At the output end of a planetary gearbox, one piece has to hold the front shaft bearing and bolt the whole unit to the machine. Taking its seat on the ring gear as zero (mm), it fits over a 46.49 rim 2 high, clears a 39 mm carrier that turns up to 5.6, and locates a 35 x 11 bearing at 6 to 17 against an outward pull of 200 N and a side load of 556 N; the machine face is at 15.5, with a 40 h7 pilot 2.5 high and four M5 threads 10 deep on a 52 circle. The ring gear offers four M4 threads, 8 deep, on the same circle but 22.5 degrees round, the joint must pass 40 N m, the width may reach 65, and the yearly need is 1,500.

The joint decides the material. Four M4 screws at 7.5 kN hold 4 x 7,500 x 0.12 x 0.026 = 94 N m, but press 313 MPa under their heads. Aluminium 6061 yields at about 276 MPa, and at half of that the joint holds only 41 N m, with nothing in hand. So the housing is C45, turned from bar.

The 46.5 rim seat and the 34.99 bearing seat are cut in one chucking, which keeps the shaft on the gears' axis. The bearing goes in from behind against a 1 mm lip inside the pilot, and the lip takes the pull. A 41 mm room clears the carrier.

The body is 60 mm across, tapering to 58 at the ring gear. With 10.5 mm under the heads, M4 x 16 screws reach 5.5 into the ring. Their counterbores are 7.3 mm for a 7 mm head, which leaves a skin of only 0.35 mm at the rim.

The model, in FreeCAD:

```python
"""Output housing. Origin: the face that seats on the ring gear."""

import FreeCAD as App
import Part
from FreeCAD import Vector

BODY_D, RING_D, TAPER_L = 60, 58, 5
HOUSING_L = 15.5
RIM_SEAT_D, RIM_SEAT_L, RIM_SEAT_LEAD, ROOM_D, ROOM_L = 46.5, 2.5, 0.2, 41, 6.5  # in the back of the housing
EDGE = 0.3  # lead-in on fits
PILOT_D, PILOT_L, HOLE_CIRCLE = 40, 2.5, 52
MOUNT_THREAD = 5
MOUNT_DEPTH = 10
MOUNT_DRILLED = 12.5
TAP_DRILL = {4: 3.3, 5: 4.2}
SCREW_ANGLE, CLEAR_D = -22.5, 4.3
COUNTERBORE_D = 7.3  # a little smaller, so that it does not break out at the rim
SCREW_GRIP = 10.5
FRONT_LIP_D = 32
FRONT_LIP_L = 1
FRONT_OD = 35
FRONT_SEAT = FRONT_OD - 0.01
UP, DOWN = Vector(0, 0, 1), Vector(0, 0, -1)
FIRST_PLACE = Vector(HOLE_CIRCLE / 2, 0, HOUSING_L)
SCREW_PLACES = [App.Rotation(UP, SCREW_ANGLE + 90 * i).multVec(FIRST_PLACE) for i in range(4)]
MOUNT_PLACES = [App.Rotation(UP, 90 * i).multVec(FIRST_PLACE) for i in range(4)]


def half_section(corners):
    """The face of a turned piece, from its (diameter, height) corners."""
    points = [Vector(d / 2, 0, z) for d, z in corners]
    return Part.Face(Part.makePolygon(points + points[:1]))


top = HOUSING_L + PILOT_L
section = half_section([
    (FRONT_LIP_D, top), (PILOT_D, top), (PILOT_D, HOUSING_L), (BODY_D, HOUSING_L), (BODY_D, TAPER_L), (RING_D, 0),
    (RIM_SEAT_D + 2 * RIM_SEAT_LEAD, 0), (RIM_SEAT_D, RIM_SEAT_LEAD), (RIM_SEAT_D, RIM_SEAT_L), (ROOM_D, RIM_SEAT_L), (ROOM_D, ROOM_L),
    (FRONT_SEAT + 2 * EDGE, ROOM_L), (FRONT_SEAT, ROOM_L + EDGE), (FRONT_SEAT, top - FRONT_LIP_L), (FRONT_LIP_D, top - FRONT_LIP_L)])
housing = section.revolve(Vector(0, 0, 0), UP, 360)
for place in SCREW_PLACES:
    housing = housing.cut(Part.makeCylinder(COUNTERBORE_D / 2, HOUSING_L - SCREW_GRIP, place, DOWN))
    housing = housing.cut(Part.makeCylinder(CLEAR_D / 2, HOUSING_L + 1, place, DOWN))
for place in MOUNT_PLACES:
    housing = housing.cut(Part.makeCylinder(MOUNT_THREAD / 2, MOUNT_DEPTH, place, DOWN))
    housing = housing.cut(Part.makeCylinder(TAP_DRILL[MOUNT_THREAD] / 2, MOUNT_DRILLED, place, DOWN))

result = housing
Part.show(result)
```
